Cables run through the middle of a robot's forearm drive, where a hollow shaft spins at up to 3,300 rpm. A sleeve must keep them off it.
- Datum: the flat seat on the slowly turning collar in front of the drive. The collar's bore is 27.12 mm.
- The fast shaft and its pulley have a 29 mm bore, from 13.5 to 95 mm behind the seat. The heads of the pulley's screws spin with it and reach back to 98 mm.
- Fixing: three M3 threads on a 37 mm circle. Screw heads 7 mm across stand round the seat on a 57 mm circle.
- The cable bundle is about 17 mm across. It twists ±180° between two clips 450 mm apart, one ahead of the seat and one behind the pulley.
- No grease may be needed. 300 a year.

The cables rub on this part for its whole life, so I turn it from acetal, which is slippery when dry and gentle on their jackets.

The outside is 27 mm, which centres it in the collar and leaves 1 mm all round to the spinning bore. The inside is 24 mm. That gives the 17 mm bundle room to twist, and leaves a wall of 1.5 mm. The tube is 100 mm long and ends 5 mm beyond the pulley and 2 mm beyond its screw heads, so the cables never meet a moving edge.

It is held only at the front, by a flange 46 mm across and 3 mm thick. The flange stays 2 mm inside the ring of screw heads. The bore opens by 2 mm a side at the front and 0.8 mm at the rear, where the wall allows no more.

The part in CadQuery (millimetres):

```python
"""Guide tube. Keeps the cables off the drive's fast shaft; its flange stands on the collar's seat, z = 0, and the tube runs back toward -z."""

import cadquery as cq

CLEAR = {3: 3.4, 4: 4.5, 5: 5.5, 6: 6.6, 8: 9, 10: 11, 12: 13.5}
GUIDE_D, GUIDE_BORE, GUIDE_L, GUIDE_FLANGE, GUIDE_FLANGE_T, GUIDE_PCD = 27, 24, 100, 46, 3, 37

bore, outside, flange = GUIDE_BORE / 2, GUIDE_D / 2, GUIDE_FLANGE / 2

result = (
    cq.Workplane("XZ")
    .polyline([
        (bore + 2, GUIDE_FLANGE_T),
        (bore, GUIDE_FLANGE_T - 2),
        (bore, 2 - GUIDE_L),
        (bore + 0.8, -GUIDE_L),
        (outside, -GUIDE_L),
        (outside, 0),
        (flange, 0),
        (flange, GUIDE_FLANGE_T),
    ])
    .close()
    .revolve(360, (0, 0), (0, 1))
    .faces(">Z")
    .workplane(origin=(0, 0, 0))
    .polarArray(GUIDE_PCD / 2, 0, 360, 3)
    .hole(CLEAR[3], GUIDE_FLANGE_T)
)
```
